The front end of a drone's pod needs a bulkhead that holds the thin hull to shape and gives the separate nose a face to be bonded to. Measured from the side seam, the hull here is roughly a half ellipse, 172 mm wide outside and 86 mm deep, with a 1 mm wall, and it widens toward the rear. Above the seam the bulkhead carries the front deck, whose hatch ledge has its underside 31.4 mm above the seam. An airspeed sensor, 24 high and 18 wide, is stuck to the rear face on the centre line, 6 mm above the seam; two 3.5 mm hoses and a 2.5 mm lead pass through 20 to 30 mm below the seam, within 35 mm of the centre line. Loads are light, and 100 are needed a year.

This is a flat piece with a curved outline that has to stiffen a 1 mm shell and take glue on its edge and front face. Laser-cut 3 mm plywood does that without a tool.

The laser cuts square, but the hull widens toward the rear. I therefore take the outline at the front face, where the hull is narrowest. Below the seam it lies 0.92 mm inside the hull's outside, so the front corner of the edge bites 0.08 mm into the 1 mm wall; ease it with sandpaper until the hull seats. From there a gap opens to between 0.7 and 1.1 mm at the rear face, which thickened glue fills. The top edge stops just under the hatch ledge, and a 2.5 mm radius bite at each top corner clears the ledge's inside corners.

One window, 96 × 46 mm with 20 mm corners, saves mass and passes the hoses and the lead. It is centred 36 mm below the seam and leaves about 25 mm of wood at the sides and below, and at least 15 at the lower corners. Its upper edge lies 13 mm below the seam, so the sensor, which reaches down to 6 mm below it, has solid wood behind it.

CAD program (FreeCAD, mm):

```python
"""Nose frame. Heights are the pod's: the side seam lies at z = 248.1. X runs aft, and the finished piece has its front face at x = -1.5."""

import FreeCAD as App
import Part
from FreeCAD import Vector
import math

PLY = 3
SKIN_GLUE = 0.12  # from the inside of the deck and its ledge to the frame's edge
POD = [(-545, 7, 221, 228, 235, 2.0, 2.0), (-520, 30, 200, 232, 262, 2.0, 2.0), (-480, 58, 180, 239, 295, 2.1, 2.0), (-425, 86, 162, 248, 326, 2.2, 2.0),
       (-350, 111, 146, 261, 350, 2.2, 2.0), (-250, 131, 136, 277, 361, 2.2, 2.0), (-140, 141, 132, 296, 361, 2.2, 2.2), (-50, 143, 131, 309, 358, 2.2, 2.8),
       (100, 143, 135, 319, 354, 2.2, 2.6), (200, 140, 143, 321, 348, 2.2, 2.2), (285, 131, 157, 320, 343, 2.2, 2.0), (370, 110, 177, 308, 338, 2.3, 2.0),
       (460, 77, 207, 293, 331, 2.5, 2.2), (535, 44, 234, 280, 322, 3.0, 3.0)]
POD_WALL = 1.0
NOSE_X, NOSE_Z = POD[0][0], POD[0][3]
FRONT_RISE = 9.5  # slope of the chine
FRONT_HATCH = (89, 33, 351)  # start along the chine, height over it, length
SEAL_SQUEEZED = 1
FRAMES = {"Nose": -423.5}


def sin(angle):
    return math.sin(math.radians(angle))


def cos(angle):
    return math.cos(math.radians(angle))


def tan(angle):
    return math.tan(math.radians(angle))


def closed_spline(points):
    """A wire from a curve through the points and a line from its end back to its start."""
    curve = Part.BSplineCurve()
    curve.interpolate(Points=points, Parameters=[float(k) for k in range(len(points))])
    return Part.Wire([curve.toShape(), Part.makeLine(points[-1], points[0])])


def steps(a, b, count):
    return [a + (b - a) * k / count for k in range(count + 1)]


def row_at(rows, x):
    """The sizes at x, on curves that pass through the rows and never overshoot them."""
    rates = [[(v - u) / (b[0] - a[0]) for u, v in zip(a, b)] for a, b in zip(rows, rows[1:])]
    slopes = [rates[0], *([2 * p * q / (p + q) if p * q > 0 else 0 for p, q in zip(a, b)] for a, b in zip(rates, rates[1:])), rates[-1]]
    k = min(max(sum(r[0] <= x for r in rows) - 1, 0), len(rows) - 2)
    h = rows[k + 1][0] - rows[k][0]
    t = (x - rows[k][0]) / h
    return [(1 + 2 * t) * (1 - t) ** 2 * a + t * (1 - t) ** 2 * h * p + t * t * (3 - 2 * t) * b + t * t * (t - 1) * h * q for a, b, p, q in zip(rows[k], rows[k + 1], slopes[k], slopes[k + 1])][1:]


class Arch:
    """A section from its crown to its rim, where it is 2 x half wide. It runs on a quarter past the rim, which gives the draft. n: 2 is an ellipse, 3 is full."""

    def __init__(self, half, rim, crown, n):
        self.base, self.high, self.n = rim - (crown - rim) / 4, 1.25 * (crown - rim), n
        self.half = half / (1 - 0.2**n) ** (1 / n)

    def at(self, angle):
        """angle runs from 0 at the crown to 90 at the side."""
        reach = (abs(sin(angle)) ** self.n + abs(cos(angle)) ** self.n) ** (-1 / self.n)
        return Vector(0, self.half * reach * sin(angle), self.base + self.high * reach * cos(angle))


def hull(x):
    half, belly, chine, _, n, _ = row_at(POD, x)
    return Arch(half, chine, belly, n)


def chine(x):
    return NOSE_Z + (x - NOSE_X) * tan(FRONT_RISE)


def deck(x):
    half, _, _, top, _, n = row_at(POD, x)
    return Arch(half, chine(x), top, n)


def arch_points(arch_at, x, wall):
    """Points along the section at x, wall under the surface."""
    here, ahead, behind, out = arch_at(x), arch_at(x - 0.1), arch_at(x + 0.1), []
    for a in steps(-90, 90, 20):
        way = here.at(a + 0.1) - here.at(a - 0.1)
        way.normalize()
        inward = Vector(0, way.z, -way.y) * math.copysign(1, here.high)
        depth = wall * math.hypot(1, (behind.at(a) - ahead.at(a)).dot(inward) / 0.2)
        out.append(Vector(x, 0, 0) + here.at(a) + inward * depth)
    return out


def stations(x0, x1, count, nose):
    """Places for sections, closer together toward the nose."""
    return [nose + t * t for t in steps(math.sqrt(x0 - nose), math.sqrt(x1 - nose), count)]


def front_crown(wall):
    wires = [closed_spline(arch_points(deck, x, wall)) for x in stations(NOSE_X + 6, -29, 22, NOSE_X)]
    return Part.makeLoft(wires, True, False, False, 8)


LINE = POD_WALL + SKIN_GLUE  # from the deck's outside to the frame's edge; the edge in the hull lies closer


def band(x, low, high, half=500):
    """A flat face across the pod at x, between two heights."""
    corners = [(-half, low), (half, low), (half, high), (-half, high), (-half, low)]
    return Part.Face(Part.makePolygon([Vector(x, y, z) for y, z in corners]))


def arch_face(arch_at, x, wall, low, high):
    """The section at x as a face, between two heights."""
    face = Part.Face(closed_spline(arch_points(arch_at, x, wall)))
    return face.common(band(x, low, high)).Faces[0]


def deck_face(x, low, high):
    """The room under the deck at x, as a face."""
    return band(x, low, high).common(front_crown(LINE)).Faces[0]


def frame(faces):
    """The plywood, half its thickness to each side of the faces."""
    halves = [face.extrude(Vector(side * PLY / 2, 0, 0)) for face in faces for side in (-1, 1)]
    return halves[0].multiFuse(halves[1:]).removeSplitter()


x = FRAMES["Nose"] - PLY / 2  # where the frame's smaller face lies
ledge = chine(x) + (FRONT_HATCH[1] - SEAL_SQUEEZED - LINE) / cos(FRONT_RISE)
lower = arch_face(hull, x, POD_WALL - 0.08, -100, chine(x) + 0.5).translated(Vector(-x, 0, 0))
upper = deck_face(x, chine(x) + 0.5, ledge).translated(Vector(-x, 0, 0))
body = frame([lower, upper])

# clears the ledge's inside corners
corners = [v.Point for v in upper.Vertexes if abs(v.Z - ledge) < 0.001]
for p in corners:
    body = body.cut(Part.makeCylinder(2.5, 2 * PLY, Vector(-PLY, p.y, p.z), Vector(1, 0, 0)))

window = Part.makeBox(2 * PLY, 96, 46, Vector(-PLY, -48, 212 - 23))
window = window.makeFillet(20, [e for e in window.Edges if e.BoundBox.XLength > PLY and e.BoundBox.YLength < 1 and e.BoundBox.ZLength < 1])

result = body.cut(window)
Part.show(result)
```
